A vacuum gauge stands upright on a domed lifting lid and reads the pressure inside. This line connects them and should keep dust from the gauge.

- Datum: the point where the line's vertical axis leaves the dome, at (-139, -143) mm from the dome's centre; Y points to the rear.
- Dome: outside half an ellipsoid, 375 mm radius and 191 mm high, 4 mm of 304, with a vertical 10.3 mm hole. Welded, vacuum-tight.
- Gauge socket: takes a vertical end of 10 mm diameter, 4 mm deep; its top is 17 mm above that end. Its axis should stand within 50 mm of the datum sideways, the line's end 45 to 60 mm above it.
- A 150 N knock may hit the socket's top.
- At least 4 mm clear bore, and 5 mm free over the dome for wiping.
- 15 to 80 °C; 40 a year.

Dust would fly straight up a plain stub, so the line turns several times. It leaves the dome upright, bends forward at 10 degrees above level, goes round a U of 20 mm radius, comes back and turns up to the socket. It is one bent tube, with no joints to leak. The loop stands 7 mm clear of the dome.

The knock sets the wall. From the socket's top to the weld inside the dome the lever is about 70 mm. A 10 × 2 mm tube has a section modulus of 85 mm³, so 150 N gives 123 MPa of bending. The socket stands 40 mm to the side, so a knock can also twist the tube, with 35 MPa of shear. Together that is √(123² + 3 × 35²) = 137 MPa against about 215 for 304. With a 1 mm wall it would be 202 MPa, too near yield. The bore is still 6 mm.

The two end bends have a 15 mm radius. Straights of 15 mm between the bends give the bender's clamp its hold, and the lower end runs straight through the shell, so that it can be welded from inside.

The model, in FreeCAD:

```python
"""Gauge siphon. The origin is the corner of the first bend, 16.2 mm above the datum on the dome."""

import math

import FreeCAD as App
import Part
from FreeCAD import Vector

SIPHON_D, SIPHON_WALL = 10, 2
SIPHON_R, LOOP_R, SIPHON_RISE = 15, 20, 16
LOOP_TILT = 10
LOOP_LEG = 15  # the bender's clamp needs this straight between bends
SIPHON_STUB = 15  # straight through the dome
UP = Vector(0, 0, 1)
LOOP_WAY = Vector(0, -math.cos(math.radians(LOOP_TILT)), math.sin(math.radians(LOOP_TILT)))
SETBACK_IN = SIPHON_R * math.tan(math.radians(90 - LOOP_TILT) / 2)
SETBACK_OUT = SIPHON_R * math.tan(math.radians(90 + LOOP_TILT) / 2)
SIPHON_FOOT = Vector(0, 0, -SETBACK_IN - SIPHON_STUB)
SIPHON_CORNER = Vector(2 * LOOP_R, 0, 0) + LOOP_WAY * (SETBACK_IN - SETBACK_OUT)
SIPHON_TOP = SIPHON_CORNER + UP * (SETBACK_OUT + SIPHON_RISE)


def bend(corner, back, ahead, setback):
    """Arc of SIPHON_R in a corner; back and ahead are unit vectors along its two legs."""
    inward = (back + ahead).normalize()
    middle = corner + inward * (math.hypot(SIPHON_R, setback) - SIPHON_R)
    return Part.Arc(corner + back * setback, middle, corner + ahead * setback).toShape()


start, across = LOOP_WAY * (SETBACK_IN + LOOP_LEG), Vector(LOOP_R, 0, 0)
end = start + across * 2
path = Part.Wire([
    Part.makeLine(SIPHON_FOOT, UP * -SETBACK_IN),
    bend(Vector(0, 0, 0), UP * -1, LOOP_WAY, SETBACK_IN),
    Part.makeLine(LOOP_WAY * SETBACK_IN, start),
    Part.Arc(start, start + across + LOOP_WAY * LOOP_R, end).toShape(),
    Part.makeLine(end, SIPHON_CORNER + LOOP_WAY * SETBACK_OUT),
    bend(SIPHON_CORNER, LOOP_WAY, UP, SETBACK_OUT),
    Part.makeLine(SIPHON_CORNER + UP * SETBACK_OUT, SIPHON_TOP),
])

outline = Part.Wire(Part.makeCircle(SIPHON_D / 2, SIPHON_FOOT))
bore = Part.Wire(Part.makeCircle(SIPHON_D / 2 - SIPHON_WALL, SIPHON_FOOT))
siphon = path.makePipeShell([outline], True, False).cut(path.makePipeShell([bore], True, False))

result = siphon
Part.show(result)
```
